A vacuum chamber's cover is first pushed shut, or drawn back 10 mm, and is lifted away once open. The yoke rides on two upright rails, carries the cover and takes the closing force.

From the closing cylinder's axis (x across, z up):
- Rail carriages behind the yoke at x ±350, z -50. Each has four M5 threads, 6 deep, 32 apart across and 36 in height.
- Closing cylinder behind the yoke: four M8 threads on a 56.5 square. It pushes with 1870 N. Once pumping starts, air pressure holds the cover.
- The cover (20 kg) slides on three 20 mm pins at (-200, -55), (200, -55) and (0, 65), in bushes 23 outside and 20 long.
- A lifting lug with two M8 threads at x -404 and -436, z -53.
- The closing cylinder's two air hoses are tied near x -300, z -65.

Clean, dry air; 20 a year.

The yoke is a beam 700 long between the carriages, pushed in the middle. Its moment is 1870 x 0.7 / 4 = 327 N m.

I mill it from 20 mm 6061 plate, 830 x 180. At the centre a bush hole leaves 157 of the height, so the stress is 327,000 / (157 x 20² / 6) = 31 MPa. It bows about 1.6 mm at full push. I accept that, because air pressure takes over as soon as pumping starts. The plate is as thick as the bushes are long.

The three 23 holes are reamed in one setting, because all pins slide at once.

The carriage holes are counterbored 5 deep from the front. That leaves 15 under the heads, so an M5 x 20 screw enters the carriage by 5 and does not bottom. The plate runs on to x -450 to take the lifting lug, and two small holes hold the hoses' tie.

The part in CadQuery (millimetres):

```python
"""Cover yoke."""

import cadquery as cq


def span(size, middle=0):
    return (middle - size / 2, middle + size / 2)


RAIL_20 = (20, 17.5, 5, 9.5, 8.5, 30, 44, 77.5, 36, 32, 5, 6)
MOUTH_W = 760
GANTRY_X = span(700)
COVER_CARRIAGE_Z = -50
YOKE_T = 20
YOKE_H = 180
YOKE_COUNTERBORE = (10, 5)
COVER_PINS = [(-200, -55), (200, -55), (0, 65)]
LIFTER_AT = (-420, -55, -95)
LIFT_LUG_HOLES = span(32)
CLOSER_HOLES = [(x, z) for x in span(56.5) for z in span(56.5)]
TIE_HOLE, TIE_HOLE_SPAN = 5.5, 12
YOKE_TIE_AT = (-300, -65)
CLEAR = {3: 3.4, 4: 4.5, 5: 5.5, 6: 6.6, 8: 9, 10: 11, 12: 13.5}

x0, x1 = LIFTER_AT[0] - 30, MOUTH_W / 2
carriage_holes = [
    (x + across, COVER_CARRIAGE_Z + along)
    for x in GANTRY_X
    for along in span(RAIL_20[8])
    for across in span(RAIL_20[9])
]
lug_holes = [(LIFTER_AT[0] + x, LIFTER_AT[2] + 42) for x in LIFT_LUG_HOLES]
tie_holes = [(x, YOKE_TIE_AT[1]) for x in span(TIE_HOLE_SPAN, YOKE_TIE_AT[0])]

yoke = (
    cq.Workplane("XZ")
    .center((x0 + x1) / 2, 0)
    .rect(x1 - x0, YOKE_H)
    .extrude(YOKE_T)
    .edges("|Y")
    .fillet(15)
    .copyWorkplane(cq.Workplane("XZ", origin=(0, -YOKE_T, 0)))
    .pushPoints(COVER_PINS)
    .hole(23)
    .pushPoints(carriage_holes)
    .cboreHole(CLEAR[5], *YOKE_COUNTERBORE)
    .pushPoints(CLOSER_HOLES + lug_holes)
    .hole(CLEAR[8])
    .pushPoints(tie_holes)
    .hole(TIE_HOLE)
)

result = yoke
```
